This rib closes the inner end of a drone's detachable right wing and passes its twist to the fuselage. 150 a year.

Datum: root leading edge on the chord plane; x outboard, y aft, z up.

- Section: chord 284, thickness 40, camber 7 mm; skins 0.9 mm, with 0.3 mm liners inside from y 54 to 232.
- A 32 mm carbon sleeve slides through at y 90, z 6.5.
- A 13.9 mm pin at y 212, z 4.7 is bonded 30 mm deep.
- Two 3 mm plywood webs at y 62 and 224 start at x 9.
- Connector centred at y 152, z 5.5: body 58 x 12, 14 deep; flange 78 x 2, its inner face 5 deep; screws 68 apart. A 2 mm foam ring, 86 x 20, surrounds it and is squeezed to 1.3.
- Latch on top: 2.9 mm tapping screws at y 143, x 26 and 33.5; pull up to 300 N.
- Twist 40 N·m: 328 N each at sleeve and pin.

Sleeve, pin, webs, connector and latch all meet here. Sintered PA12 makes their seats in one piece, already in position to each other, and is left bare for glue.

A 4 mm web closes the wing. A 12 mm deep flange follows the skins for bonding, stepped down where the liners lie. It is 1 mm thick over the liners.

The sleeve's bore is 32.2 mm and 16 mm long, so the carbon can slide as the skins grow with heat. Sintering holds only about 0.3 mm, so a bore can come out at 31.9 mm: each is tried with a piece of the tube, and a tight one is reamed to 32.2 mm. The pin takes 328 N sideways, so its boss is 32 mm long. The bore is 14.2 mm for glue, and its closed end sets the 30 mm depth. It too can come out 0.3 mm small, at the pin's own 13.9 mm, with no room for glue: a 14.2 mm reamer is run by hand down each one to the closed end.

Posts 8 mm wide hold the plywood webs in slots 3 mm deep, which passes the box's shear into the rib. An 11 mm wide rail runs outboard under the latch and gives its screws solid nylon. A recess 1.3 mm deep takes the squeezed foam ring.

The part in build123d (millimetres):

```python
"""Root rib right.

Drawn as the left rib, with x outboard from the aircraft's middle and the root at x = 168, then mirrored:
in the result the brief's x = 0 lies at x = -168, and outboard is -x. y and z are the brief's.
"""

import math
from functools import cache
from build123d import *

WING_WALL = 0.9
PRINT_WALL = 1.0
PLY = 3
SEAM = 0.09  # each formed half ends this far short of its parting: the glue line
BOND = 0.15  # glue line between a skin and what is bonded into it
WING_INSIDE = WING_WALL + BOND
GASKET_GAP = 1.3
EDGE = 1.4
SMALL_PILOT = 1.7
LARGE_PILOT = 2.3  # for ST2.9 tapping screws
WING = [(168, 0, 284, 40, 7), (1402, 35, 241, 27, 5)]  # x, leading edge, trailing edge, thickness, camber
ROOT_X, TIP_X = WING[0][0], WING[1][0]
SKIN_X = (ROOT_X + 0.3, TIP_X - SEAM)
SPAR_Y, SPAR_Z = 90, 6.5
SLEEVE, SLEEVE_END = (32, 30.1), 452  # outer and inner diameter; x near its outer end
PIN_Y = 212
PIN_Z = 4.7
PIN = (13.9, 10)
PIN_L = 60
LINER_T, LINER_Y, BOX_SLOT = 0.3, (54, 232), 3  # the laminate's thickness, its front and back; how deep the plywood webs stand in this rib
LINED = WING_INSIDE + LINER_T + BOND
INNER_WEB_Y = (62, 118, 172, 224)
WING_PLUG_Y, WING_PLUG_Z, WING_PLUG = 152, 5.5, (14, 58, 12)
PLUG_FLANGE, PLUG_SEAT, PLUG_SCREW_PITCH, PLUG_FLOAT = (2, 78), 5, 68, 0.8  # thickness and length, depth of its seat; the socket floats this far each way
ROOT_WEB, ROOT_FLANGE, ROOT_GASKET_W = 4, 12, 3
ROOT_GASKET = (PLUG_FLANGE[1] + 2 * PLUG_FLOAT + 0.8, WING_PLUG[2] + 2 * PLUG_FLOAT + 0.8)  # its opening
LATCH_X, LATCH_Y = 181, 143  # the lever's pivot
LATCH_SCREWS = (-13, -20.5)
BOOM_X = 480
BOOM_WINDOW = (125, 40, 224)  # in the lower skin: middle y, width, length
UP = (Align.CENTER, Align.CENTER, Align.MIN)
SUBTRACT, INTERSECT = Mode.SUBTRACT, Mode.INTERSECT
FAR = 2000


def blend(rows, at):
    """The row at a station, on curves that pass through the given rows and never overshoot them."""
    rates = [[(v - u) / (b[0] - a[0]) for u, v in zip(a, b)] for a, b in zip(rows, rows[1:])]
    slopes = [rates[0], *([2 * p * q / (p + q) if p * q > 0 else 0 for p, q in zip(a, b)] for a, b in zip(rates, rates[1:])), rates[-1]]
    k = max(0, min(len(rows) - 2, sum(r[0] <= at for r in rows) - 1))
    h = rows[k + 1][0] - rows[k][0]
    t = (at - rows[k][0]) / h
    return [(1 + 2 * t) * (1 - t) ** 2 * a + t * (1 - t) ** 2 * h * p + t * t * (3 - 2 * t) * b + t * t * (t - 1) * h * q for a, b, p, q in zip(rows[k], rows[k + 1], slopes[k], slopes[k + 1])]


def stations(start, end, count, crowd=1.0):
    return [start + (end - start) * (k / (count - 1)) ** crowd for k in range(count)]


def foil_height(s, thick, camber):
    """Height of a four-digit NACA section at s * s of its chord; s is negative on the underside."""
    u = s * s
    half = 5 * thick * (0.2969 * abs(s) - 0.126 * u - 0.3516 * u**2 + 0.2843 * u**3 - 0.1036 * u**4)
    return math.copysign(half, s) + camber * (u * (0.8 - u) / 0.16 if u < 0.4 else (1 - u) * (u + 0.2) / 0.36)


def foil(plane, lead, trail, thick, camber=0.0, inset=0.0, lean=1.0, edge=EDGE):
    """A wing section along the plane's x, inset from its outside; lean allows for a swept nose."""
    lead += inset * lean
    chord = trail - lead
    last = math.sqrt(1 - max(inset, (inset + 0.25 - edge) * chord / thick) / chord)
    points = [plane.from_local_coords((lead + chord * s * s, foil_height(s, thick, camber) + edge * s * abs(s) - inset * math.tanh(5 * s))) for s in stations(last, -last, 25)]
    return Wire([Edge.make_spline(points, parameters=list(range(25))), Edge.make_line(points[-1], points[0])])


def span_plane(x, z=0.0, upturn=0.0):
    return Plane((x, 0, z), (0, 1, 0), (math.cos(math.radians(upturn)), 0, math.sin(math.radians(upturn))))


def slab(x=(-FAR, FAR), y=(-FAR, FAR), z=(-FAR, FAR)):
    return Solid.make_box(x[1] - x[0], y[1] - y[0], z[1] - z[0], Plane((x[0], y[0], z[0])))


def prism(sketch, place, start, end):
    """A sketch drawn out from start to end along the z of a place."""
    return [place * Solid.extrude(Pos(0, 0, start) * face, (0, 0, end - start)) for face in sketch.faces()]


def through_side(sketch, start=-200, end=200):
    """An outline in y and z, carried along x."""
    return prism(sketch, Plane.YZ.location, start, end)


def rounded(x, y, length, width, radius):
    with BuildSketch() as outline:
        with Locations((x, y)):
            RectangleRounded(length, width, radius)
    return outline.sketch


def wing_section(x, inset=0.0):
    return foil(span_plane(x), *blend(WING, x)[1:], inset)


def wing_top(x, y):
    _, lead, trail, thick, camber = blend(WING, x)
    u = (y - lead) / (trail - lead)
    return Vector(x, y, foil_height(math.sqrt(u), thick, camber) + EDGE * u)


@cache
def wing(inset=0.0):
    return Solid.make_loft([wing_section(x, inset) for x in (ROOT_X - 10 - inset, TIP_X + 10 + inset)])


ALONG_X = Rot(0, 90, 0)
WING_JOINT = Pos(ROOT_X, WING_PLUG_Y, WING_PLUG_Z)  # in the wing: where plug and socket meet
PLUG_HOLES = [Pos(0, way * PLUG_SCREW_PITCH / 2, 0) for way in (-1, 1)]
latch_foot = wing_top(LATCH_X + 8, LATCH_Y)
latch_run = (wing_top(LATCH_X, LATCH_Y) - wing_top(LATCH_X + 16, LATCH_Y)).normalized()
latch_normal = latch_run.cross(wing_top(LATCH_X + 8, LATCH_Y - 1) - wing_top(LATCH_X + 8, LATCH_Y + 1)).normalized()
LATCH = Plane(latch_foot + latch_run * 8 + latch_normal * 0.06, latch_run, latch_normal).location  # in the wing
LATCH_HOLES = [LATCH * Pos(x, 0) for x in LATCH_SCREWS]
LINER_X = (SKIN_X[0], BOOM_X - BOOM_WINDOW[1] / 2 - 0.2)
BOX_X, BOX_Y = (ROOT_X + ROOT_FLANGE - BOX_SLOT, SLEEVE_END + BOX_SLOT), (INNER_WEB_Y[0], INNER_WEB_Y[-1])


def plug_pocket(way, play):
    """Room for the wing's plug (way 1) or its socket (-1), with a shoulder for its flange and pilot holes."""
    x, y, z = WING_PLUG
    with BuildPart() as pocket:
        with Locations(WING_JOINT):
            Box(2 * x + 2, y + 2 * play, z + 2 * play)
            Box(2 * PLUG_SEAT, PLUG_FLANGE[1] + 2 * play, z + 2 * play)
        with Locations(*[WING_JOINT * hole * Rot(0, 90 * way, 0) for hole in PLUG_HOLES]):
            Cylinder(SMALL_PILOT / 2, x + 1, align=UP)
    return pocket.part


def box_room():
    """What the torque box takes from a rib: a rebate for each liner, and a slot for each plywood web."""
    with BuildPart() as room:
        add(slab(x=(ROOT_X - 1, LINER_X[1] + 0.4), y=(LINER_Y[0] - 0.5, LINER_Y[1] + 0.5), z=(-40, 40)))
        add(wing(LINED), mode=SUBTRACT)
        for y in BOX_Y:
            add(slab(x=(BOX_X[0] - BOND, BOX_X[1] + BOND), y=(y - PLY / 2 - BOND, y + PLY / 2 + BOND), z=(-40, 40)))
    return room.part


def make_root_rib_left():
    x, _, z = WING_PLUG
    with BuildPart() as rib:
        add(slab(x=(ROOT_X, ROOT_X + ROOT_FLANGE), y=(-FAR, WING[0][2] - 6)))
        add(wing(LINED + PRINT_WALL) & slab(x=(ROOT_X + ROOT_WEB, ROOT_X + 20)), mode=SUBTRACT)
        with Locations(*[(ROOT_X + ROOT_FLANGE / 2, y, 0) for y in BOX_Y]):  # posts for the plywood webs
            Box(ROOT_FLANGE, PLY + 5, 60)
        with Locations(Pos(ROOT_X, SPAR_Y, SPAR_Z) * ALONG_X):
            Cylinder(SLEEVE[0] / 2 + 4.5, 16, align=UP)
        with Locations(Pos(ROOT_X, PIN_Y, PIN_Z) * ALONG_X):
            Cylinder(PIN[0] / 2 + 2.2, PIN_L / 2 + 2, align=UP)
        with Locations((ROOT_X + x / 2, WING_PLUG_Y, WING_PLUG_Z)):
            Box(x, PLUG_FLANGE[1] + 3.4, z + 3.4)
        add(slab(x=(ROOT_X, LATCH_X - LATCH_SCREWS[1] + 6), y=(LATCH_Y - 5.5, LATCH_Y + 5.5), z=(WING_PLUG_Z + z / 2 + 3, 40)))
        add(wing(WING_INSIDE), mode=INTERSECT)
        add(box_room(), mode=SUBTRACT)
        with Locations(*LATCH_HOLES):
            Cylinder(LARGE_PILOT / 2, 30, mode=SUBTRACT)
        with Locations(Pos(ROOT_X, SPAR_Y, SPAR_Z) * ALONG_X):
            Cylinder(SLEEVE[0] / 2 + 0.1, 60, mode=SUBTRACT)  # the sleeve slides here
        with Locations(Pos(ROOT_X, PIN_Y, PIN_Z) * ALONG_X):
            Cylinder(PIN[0] / 2 + BOND, PIN_L, mode=SUBTRACT)
        add(plug_pocket(1, 0.15), mode=SUBTRACT)
        add(through_side(rounded(WING_PLUG_Y, WING_PLUG_Z, *(size + 2 * ROOT_GASKET_W + 1 for size in ROOT_GASKET), 3.5), 0, ROOT_X + GASKET_GAP), mode=SUBTRACT)
    return rib.part


piece = make_root_rib_left()

with BuildPart() as other:
    add(piece)
    mirror(about=Plane.YZ, mode=Mode.REPLACE)

result = other.part
```
